The inboard end of a robot's hub motor needs a turning lid that holds a bearing and passes the brake's torque to the wheel. Measured inboard from the tyre's middle plane, the drum's mouth is at 23 (bore 112, six M3 threads on a 120 circle); a 6003 bearing (35 x 10) sits at 23 to 33 on a fixed 17 mm axle, with a 25 x 4 shaft seal beyond it; an encoder ring, 72 to 88 in diameter, lies on the lid's inner face at 23; and a still brake body, 84 outside and 49 in its bore, starts at 28, round a steel disc at 30.7 to 36.3 that slides on a spline 8x42x48. Brake torque is 5 N m, wheel load 420 N, floors are mopped, and 600 are needed yearly.

Only 5 mm lies between drum and brake, so the flange is 4 thick and clears the brake by 1. Everything else goes into a central boss of 48, which reaches into the brake's bore of 49.

The boss does three jobs: bearing seat inside (34.98, a press fit, as the outer ring turns), seal bore of 25 behind it, and the spline outside. Between seat and spline root 3.5 mm remains. If half the teeth bear, 5 N m gives 56 N a tooth on 5.6 x 1.4 mm of flank, or 7 MPa. The steel disc slides and rattles there, so the wear of the bare aluminium is to be tested.

A spigot of 111.94, 6 long, centres the lid in the drum. Its groove has a floor of 108.8, which squeezes a 2 mm O-ring by about a fifth against mop water. I turn the lid from a slug in two set-ups, mill the spline, and drill six 3.4 holes in a jig.

The part in build123d (millimetres):

```python
"""Hub cover. z = 0 is the tyre's middle plane and z points outboard, so distances inboard are negative."""

import math
from build123d import *

CLEAR = {2.5: 2.9, 3: 3.4, 4: 4.5, 5: 5.5, 6: 6.6, 8: 9}
LEAD = 0.5
TYRE_WIDTH = 46
RIM_D = 128
RIM_Z = TYRE_WIDTH / 2
MAGNET_D = 112
INNER_BEARING = (17, 35, 10, 22.8)
SEAT_PRESS = 0.02
SEAL_D = 25
COVER_T, COVER_END, COVER_SPIGOT, COVER_BOSS = 4, -38, 6, 48
RING_GROOVE = 108.8
RING_WIDTH = 2.65
COVER_CIRCLE = 120
COVER_SCREWS = 6
SPLINE_TEETH = 8
SPLINE_ROOT = 42
SPLINE_TOOTH = 8
SPLINE_LENGTH = -RIM_Z - COVER_T - COVER_END
SPLINE_RADII = (1.7, 0.3)
COVER = [(SEAL_D, COVER_END, LEAD), (COVER_BOSS, COVER_END, LEAD), (COVER_BOSS, -RIM_Z - COVER_T), (RIM_D - 1, -RIM_Z - COVER_T, LEAD), (RIM_D - 1, -RIM_Z),
         (MAGNET_D - 0.06, -RIM_Z), (MAGNET_D - 0.06, -RIM_Z + COVER_SPIGOT, LEAD), (102, -RIM_Z + COVER_SPIGOT), (102, -RIM_Z),
         (INNER_BEARING[1] - SEAT_PRESS, -RIM_Z, LEAD), (INNER_BEARING[1] - SEAT_PRESS, -RIM_Z - INNER_BEARING[2]), (SEAL_D, -RIM_Z - INNER_BEARING[2])]
RING_Z = -RIM_Z + COVER_SPIGOT / 2
Z = Vector(0, 0, 1)


def turned(outline):
    """Half section of a turned piece."""
    with BuildSketch(Plane.XZ) as section:
        Polygon(*[(p[0] / 2, p[1]) for p in outline], align=None)
        for d, z, size in (p for p in outline if len(p) == 3):
            chamfer(section.vertices().sort_by_distance((d / 2, z, 0))[0], size)
    return section.sketch


def spline(play=0.0):
    """The section of the cover's boss; with play, of the bore in the brake's disc."""
    with BuildSketch() as section:
        with PolarLocations(0, SPLINE_TEETH // 2, angular_range=180):
            Rectangle(COVER_BOSS + 2, SPLINE_TOOTH + 2 * play)
        Circle(COVER_BOSS / 2 + play, mode=Mode.INTERSECT)
        Circle(SPLINE_ROOT / 2 + play)
        for d, r in zip((SPLINE_ROOT, COVER_BOSS), (SPLINE_RADII[0] - play, SPLINE_RADII[1] + play)):
            fillet(section.vertices().filter_by(lambda v: abs(math.hypot(v.X, v.Y) - d / 2 - play) < 1e-3 and abs(v.Y) > 1e-3), r)
    return section.sketch


def tube(outside, bore, length, start=0.0):
    with BuildPart() as ring:
        with BuildSketch(Plane.XY.offset(start)):
            Circle(outside / 2)
            Circle(bore / 2, mode=Mode.SUBTRACT)
        extrude(amount=length)
    return ring.part


with BuildPart() as cover:
    revolve(turned(COVER), Axis.Z)
    add(tube(MAGNET_D, RING_GROOVE, RING_WIDTH, RING_Z - RING_WIDTH / 2), mode=Mode.SUBTRACT)  # groove for the O-ring 108x2
    with BuildSketch(Plane.XY.offset(COVER_END)):
        Circle(COVER_BOSS / 2 + 1)
        add(spline(), mode=Mode.SUBTRACT)
    extrude(amount=SPLINE_LENGTH, dir=Z, mode=Mode.SUBTRACT)
    with PolarLocations(COVER_CIRCLE / 2, COVER_SCREWS):
        Hole(CLEAR[3] / 2)

result = cover.part
```
